A portable indoor display stands on a shallow base whose underside is 12 mm above the floor, and this part gives it footing to the front and back. It turns on an upright M6 bolt and lies square across the base in use. From the bolt's axis, the centre of gravity of the 2.9 kg stand is 8 mm ahead and 430 mm up; the stand must survive a 10 degree lean either way, with plenty in hand for knocks. A friction washer, 42 mm across and 4 mm thick, sits between base and part, while the bolt's head and spring washer take 3.8 mm beneath it and must clear the floor. Turned lengthwise for packing, it may reach 32 mm behind the bolt and 54 mm ahead, between pads 411 mm to either side. We need 20,000 a year.

Ten degrees at 430 mm needs 76 mm of reach on each side of the centre of gravity. I take 320 mm in all, with the bolt hole 13 mm off the middle. That puts the tips 165 mm ahead of the centre of gravity and 155 mm behind it, so the stand tips at about 20 degrees.

It is a flat bar of DC01 steel, 2.5 mm thick, stamped and powder coated. Both ends turn down to make it 8 mm high, which fills the space under the washer and leaves 1.7 mm below the bolt's head. The 62 mm width stays inside the packing limit.

With the whole 28.4 N on the front tip, 173 mm from the bolt, the section through the 6.6 mm hole sees 28.4 x 173/58 = about 85 MPa. This steel yields from 140 MPa.

The part in CadQuery (millimetres):

```python
"""Foot. The origin is on the floor at the middle of the bar, with +Y to the back; the bolt's axis is at Y = 13."""

import cadquery as cq

FOOT_L, FOOT_W, FOOT_H, FOOT_Y = 320, 62, 8, 40
FOOT_T, PIVOT_Y = 2.5, 53  # FOOT_Y and PIVOT_Y place its middle and its bolt behind the base's front face
BOLT_HOLE = 6.6

# a flat bar with both tips turned down
inside = (
    cq.Workplane("XY")
    .box(FOOT_W, FOOT_L - 2 * FOOT_T, FOOT_H - FOOT_T, centered=(True, True, False))
    .edges("|X and >Z")
    .fillet(FOOT_T)
)
foot = (
    cq.Workplane("XY")
    .box(FOOT_W, FOOT_L, FOOT_H, centered=(True, True, False))
    .edges("|X and >Z")
    .fillet(2 * FOOT_T)
    .cut(inside)
    .faces(">Z")
    .workplane(origin=(0, PIVOT_Y - FOOT_Y, 0))
    .hole(BOLT_HOLE)
)

result = foot
```
